This part carries the left rear wheel bearing of an ATV between two suspension arms. From the wheel's axis, the arms' pivot pins run lengthwise 85 mm above and 85 mm below, 8 mm outboard of the bearing's inner end face. Flanged plastic bushes, 24.58 mm outside and 15 mm deep, are pressed into the upright and turn on the 16 mm pins. Between the bush flanges the lower arm leaves 84 mm, centred on the axle; the upper leaves only 34 mm, from 42 to 8 mm ahead of it, since a spring stands behind. The bearing is 55 mm across and 32 mm wide. A drive-shaft joint with a 64 mm ball is centred 36 mm inboard of the bearing's end. The wheel brings 2.9 kN upward, 1.8 kN of thrust and about 1 kN sideways at the ground, 312 mm below the axis. Five a year, in mud.

Five a year do not pay for a casting pattern, so the upright is milled from 50 mm 6061 plate and anodised. Its outline follows the room between the arms: 84 mm wide below and around the bearing, then a 34 mm horn that leaves the space behind it to the upper arm's rear eye, which the spring keeps this far forward.

The bearing enters from outside against a shoulder and is held by a circlip in a 58 mm groove. The seat is 0.06 mm tight, because aluminium grows more than steel: over 60 K the fit loses about 0.036 mm. At least 14 mm of metal surrounds the seat. The 48 mm hole inside the shoulder clears the nose of the drive joint.

Both pivot bores are reamed to 24.5 mm straight through. The upward and side forces together put up to about 4 kN on the lower pin, or 8 MPa on its two bushes.

The model, in OpenSCAD:

```openscad
/* Left upright. The origin is on the wheel's axis in the plate's inner face, 12 inboard of the bearing's inner end; x runs to the rear, y up, z outward. */

$fn = 96;
eps = 0.01;

LEAD_IN = 0.5;
HUB_FIT = 0.06;

WHEEL_R = 312;
HUB_Y = 471;
BEARING_Z = -92;
WHEEL_BEARING = [30, 55, 32];  // DAC3055 double-row hub bearing, sold with the play for a tight seat
WHEEL_SHOULDER = 48;
WHEEL_GROOVE = [58, 2.15];  // DIN 472 groove
WHEEL_CLIP = 2;
KNUCKLE_Z = -104;
KNUCKLE_T = 50;
OUTER = [[387, WHEEL_R - 85], [387, WHEEL_R + 85]];
BUSH_SEAT = 24.5;
UPRIGHT_OUTLINE = [[-42, -104, 3], [42, -104, 3], [42, 22, 20], [-8, 58, 10], [-8, 104, 3], [-42, 104, 3]];

BEARING_SEAT = BEARING_Z - KNUCKLE_Z;

function in_knuckle(y) = y - HUB_Y - KNUCKLE_Z;

// Straights between the corners (x, y, radius), with a tangent arc at each.
function rounded_line(corners) = [
    for (k = [0 : len(corners) - 1])
        let (
            n = len(corners),
            a = corners[(k + n - 1) % n],
            b = corners[k],
            c = corners[(k + 1) % n],
            r = b[2],
            into = [b[0] - a[0], b[1] - a[1]],
            out = [c[0] - b[0], c[1] - b[1]],
            heading = atan2(into[1], into[0]),
            turn = atan2(into[0] * out[1] - into[1] * out[0], into * out),
            side = sign(turn),
            reach = r * tan(abs(turn) / 2),
            centre = [b[0], b[1]] - reach * [cos(heading), sin(heading)]
                + side * r * [-sin(heading), cos(heading)],
            steps = ceil($fn * abs(turn) / 360)
        )
        for (i = [0 : steps])
            let (h = heading + turn * i / steps)
            centre + side * r * [sin(h), -cos(h)]
];

// A bore with a lead-in at its mouth.
module seat(diameter, mouth, floor) {
    rotate_extrude()
        polygon([
            [0, floor],
            [diameter / 2, floor],
            [diameter / 2, mouth - LEAD_IN],
            [diameter / 2 + LEAD_IN, mouth],
            [diameter / 2 + LEAD_IN, mouth + eps],
            [0, mouth + eps]
        ]);
}

// The groove's outer flank holds the circlip against the bearing.
module bearing_seat() {
    flank = BEARING_SEAT + WHEEL_BEARING[2] + WHEEL_CLIP;
    translate([0, 0, -1])
        cylinder(d = WHEEL_SHOULDER, h = KNUCKLE_T + 2);
    seat(WHEEL_BEARING[1] - HUB_FIT, KNUCKLE_T, BEARING_SEAT);
    translate([0, 0, flank - WHEEL_GROOVE[1]])
        cylinder(d = WHEEL_GROOVE[0], h = WHEEL_GROOVE[1]);
}

difference() {
    linear_extrude(KNUCKLE_T)
        polygon(rounded_line(UPRIGHT_OUTLINE));
    bearing_seat();
    for (p = OUTER)
        translate([0, p[1] - WHEEL_R, in_knuckle(p[0])])
            rotate([0, 90, 0])
                cylinder(d = BUSH_SEAT, h = 100, center = true);
}
```
